Fitters hold this wrench with oily hands and push with up to 300 N; the bare handle is smooth chromed steel. The grip covers it.

Sizes from the handle's fold axis, along the handle:

- The bar is free for covering from 25 mm to its rounded end at 148 mm.
- Its section is 14 × 15 mm with bulged sides.
- It is cranked: two opposite bends of 49 degrees and 18 mm radius, with their corners at 39 and 66 mm, set the outer part 31 mm to one side.
- The end has a centre hole, 3 mm in diameter and 3 mm deep.
- At least 100 mm of the handle's length must be covered, and the end as well.
- No more than 20 mm across, so that a gloved hand closes round it.
- It must not slide or twist on the bar.
- 20,000 a year.

Soft PVC gives a hold when oily, and at 1.5 mm thick it makes the bar 17 × 18 mm. A ready-made sleeve would have to be forced round two bends, so the grip is moulded straight over the plated bar.

It starts 30 mm from the fold axis, just ahead of the first bend, and ends at 149.5 mm, past the bar's tip: 119.5 mm of cover. Because it encloses both bends, it can neither slide off nor turn, and the bar needs no grooves or glue. The wall is even all along, so it cools evenly, and the edge at the neck is rounded so that it doesn't catch the hand.

In the mould the bar must not sag to one side, which would thin the wall. A pin in the centre hole holds its free end. The price is a 3 mm hole through the grip's end.

The model, in CadQuery:

```python
"""Grip."""

from math import radians, tan
import cadquery as cq

DRAFT = 5
FORK_T = 15
FORK_BACK = 12
BAR_W, BAR_FLAT, BAR_END, END_R = 14, 9, 148, 2
CRANK_X, CRANK, CRANK_ANGLE, CRANK_R = 39, 31, 49, 18
GRIP_X, GRIP_WALL = 30, 1.5
CENTRE_D, CENTRE_DEPTH = 3, 3  # a pin of the grip's mould holds the bar's end by this hole
SLOPE = tan(radians(DRAFT))


def rim(part, end):
    """The edges round the two drafted faces at this end, without the parting line between them."""
    return part.faces(end).edges().filter(lambda e: abs(e.Center().z) > 0.01)


def drafted(low, high, reach=25):
    """An outline that spans low to high at the parting line, and narrows by the draft to both sides."""
    lean = reach * SLOPE
    return [(-reach, low + lean), (0, low), (reach, low + lean), (reach, high - lean), (0, high), (-reach, high - lean)]


def bar(start, wall=0):
    """The cranked bar from start to its round end, or with a wall the grip's outside."""
    path = cq.Wire.makePolygon([
        (start - 1, 0, 0),
        (CRANK_X, 0, 0),
        (CRANK_X + CRANK / tan(radians(CRANK_ANGLE)), -CRANK, 0),
        (BAR_END + 2 * GRIP_WALL, -CRANK, 0),
    ]).fillet(CRANK_R)
    section = (
        cq.Workplane("YZ", origin=(start - 1, 0, 0))
        .moveTo(-BAR_FLAT / 2, -FORK_T / 2)
        .threePointArc((-BAR_W / 2, 0), (-BAR_FLAT / 2, FORK_T / 2))
        .lineTo(BAR_FLAT / 2, FORK_T / 2)
        .threePointArc((BAR_W / 2, 0), (BAR_FLAT / 2, -FORK_T / 2))
        .close()
        .val()
    )
    section = section.fillet2D(END_R + 0.5, section.Vertices())
    if wall:
        section = section.offset2D(wall)[0]
    ends = cq.Workplane("ZX").polyline(drafted(start, BAR_END + wall)).close().extrude(2 * CRANK, both=True)
    body = cq.Workplane(obj=cq.Solid.sweep(section, [], path)).intersect(ends)
    body = rim(body, ">X").fillet(END_R + wall)
    if wall:
        body = rim(body, "<X").fillet(wall / 2)
    return body


centre = cq.Workplane("YZ", origin=(BAR_END, -CRANK, 0)).circle(CENTRE_D / 2).extrude(CENTRE_DEPTH, both=True)
grip = bar(GRIP_X, GRIP_WALL).cut(bar(FORK_BACK)).cut(centre)

result = grip
```
